The gripper of a sheet loader swings through 90 degrees on this part, and turns with it. From the middle outward on each side: a bearing with a 40 mm bore is centred at 200 mm, and a hub with a 35 mm bore and 30 mm long begins at 250 mm. An encoder ring, also 40 mm bore, sits at 100 mm on one side. Set screws lock the bearing rings and the encoder ring.

It goes in endways, through 60 mm openings and then the bearings, before the hubs are fitted. The hubs must be held tight endways, and each brings up to 3.5 kN. The hall is dusty. Thirty a year.

The hub's load acts 65 mm outside the bearing: 3.5 kN x 65 = 228 N·m. On 40 mm diameter that is 36 MPa, comfortable for C45.

The shaft is turned from bar with one step at each end. The middle, 500 mm long, is 39.97 mm in diameter, so it slides through both bearings and the encoder ring. The ends drop to 34.97 mm for the hubs, and the step makes a shoulder at 250 mm.

Each end stops at 279 mm, 1 mm inside the hub's outer face. A washer can then press on the hub and clamp it against the shoulder, not bottom on the shaft. M12 threads, 24 mm deep, take the clamping screws.

The seats are ground between centres so both bearings run true, and 1 mm chamfers lead the shaft in. In an M12 hole that opens square, a grinder's centre would rest on the edge of the thread. So each hole has a 60 degree countersink, 16 mm across at the face; it runs 5 mm deep, down to the 10.2 mm core, and leaves 19 mm of full thread.

The part in build123d (millimetres):

```python
"""Pivot shaft."""

from build123d import *

UP = (0, 0, 1)
DOWN = (0, 0, -1)
RIGHT = (1, 0, 0)
BACK = (0, 1, 0)
PIVOT_SHAFT = 40
CHEEK_V = 250
CHEEK_T = 15
HUB_T = 15
HUB_BORE = 35
SHAFT_PLAY = 0.015
SHAFT_TAP = 24
SHAFT_DRILL = 30
SHAFT_CENTRE = 16  # across the 60 degree countersink that the grinder's centre bears on
SHAFT_END = CHEEK_V + CHEEK_T + HUB_T - 1


def blind_hole(thread, depth, core, core_depth):
    """A tapped hole from z = 0 down, with the drilled hole under it."""
    with BuildPart() as hole:
        with BuildSketch(Plane.XZ):
            Polygon((0, 0), (0, -core_depth - 0.3 * core), (core / 2, -core_depth), (core / 2, -depth), (thread / 2, -depth), (thread / 2, 0), align=None)
        revolve(axis=Axis.Z)
    return hole.part


def at(x, y, z, up=UP, along=None):
    """A place whose own z points up, and whose own x points along."""
    return Plane((x, y, z), x_dir=along or (BACK if abs(up[0]) == 1 else RIGHT), z_dir=up).location


with BuildPart() as part:
    Cylinder(HUB_BORE / 2 - SHAFT_PLAY, 2 * SHAFT_END)
    Cylinder(PIVOT_SHAFT / 2 - SHAFT_PLAY, 2 * CHEEK_V)
    chamfer(part.edges().filter_by(GeomType.CIRCLE).filter_by(lambda e: e.radius > HUB_BORE / 2 or abs(e.center().Z) > CHEEK_V + 1), 1)
    with Locations(at(0, 0, SHAFT_END), at(0, 0, -SHAFT_END, DOWN)):
        add(blind_hole(12, SHAFT_TAP, 10.2, SHAFT_DRILL), mode=Mode.SUBTRACT)
        CounterSinkHole(10.2 / 2, SHAFT_CENTRE / 2, SHAFT_TAP / 2, counter_sink_angle=60)

result = part.part
```
